A pipetting robot can pause a wet tip over one spot on its deck. Design what catches the drops there.

Position and neighbours:
- It stands on the steel deck, in a cut-out of 162 × 52 mm through a plate 4 mm thick.
- The cut-out's corners have a 1 mm radius.
- A plate stand over 60 mm high runs along the front of the cut-out, 4 mm from it. A tube rack is 7 mm to its left, and a block 10 mm high is 2.5 mm to its right. Behind it there is room for a hand.
- Moving parts pass more than 100 mm above the deck.

Needs:
- Hold at least 50 ml, so that an upset tube is caught too.
- Lift out by hand with gloves on, without tools, to be emptied and washed.
- No joint or sharp inside corner where sample can stay.
- Infectious liquid, 70% ethanol and UV-C light.

300 a year.

The cut-out sets the outline: 160 × 50 mm leaves 1 mm all round, so the tray drops in and cannot wander. Its 8 mm outer corners clear those of the cut-out.

Its rim is 12 mm high, so 8 mm stands above the surrounding plate. That alone is not enough for gloved fingers: the plate stand leaves them only 5 mm in front, so they would have to pinch the rear wall and dip into the sample. The middle of the rear wall therefore rises 20 mm above the rim, as a grip 30 mm wide. Thumb and fingers hold it above the sample, and its top is 32 mm above the deck, well below the moving parts. Inside, a pocket of 155 × 45 mm and 10 mm deep holds about 69 ml to the brim, over the 50 asked. That leaves walls of 2.5 mm and a floor of 2.

The tray is milled from one block of acetal, so it has no seam, and the pocket's upright corners have a 5.5 mm radius that a cloth can reach. The grip makes this block 32 mm high instead of 12. In a square edge round the pocket's floor, sample would stay unless it is brushed out. This edge therefore has a 3 mm radius, which a bull-nose cutter leaves as it mills the pocket, and so have the grip's feet on the rim. A folded metal tray would need welded corners, and a mould does not pay at 300 a year.

Acetal stands ethanol and takes up little water. UV-C slowly attacks it; black stock helps, and the tray is cheap to replace.

The part in FreeCAD (millimetres):

```python
"""Drip tray."""

import FreeCAD as App
import Part
from FreeCAD import Vector

THICK = 2
DRIP = (160, 50, 12)
GRIP = (30, 2.5, 20)  # width, thickness, height above the rim
ROUNDING = 3  # a bull-nose cutter leaves it in the inside corners


def slab(span, width, height, radius):
    """Extrudes a rectangle with round corners, centred on the z axis."""
    depth = max(span) - min(span)
    box = Part.makeBox(width, height, depth, Vector(-width / 2, -height / 2, min(span)))
    corners = [e for e in box.Edges if abs(e.CenterOfMass.z - sum(span) / 2) < 1e-6]
    return box.makeFillet(radius, corners)


tray = slab((0, DRIP[2]), DRIP[0], DRIP[1], 8)
tray = tray.cut(slab((THICK, DRIP[2]), DRIP[0] - 5, DRIP[1] - 5, 5.5))

# flush with both faces of the rear wall
grip = Part.makeBox(*GRIP, Vector(-GRIP[0] / 2, DRIP[1] / 2 - GRIP[1], DRIP[2]))
tray = tray.fuse(grip).removeSplitter()

# the grip's feet and top corners
ends = [e for e in tray.Edges if abs(e.Length - GRIP[1]) < 1e-6]
tray = tray.makeFillet(ROUNDING, ends)

# round the pocket's floor
floor = [e for e in tray.Edges if abs(e.CenterOfMass.z - THICK) < 1e-6]
tray = tray.makeFillet(ROUNDING, floor)

result = tray
Part.show(result)
```
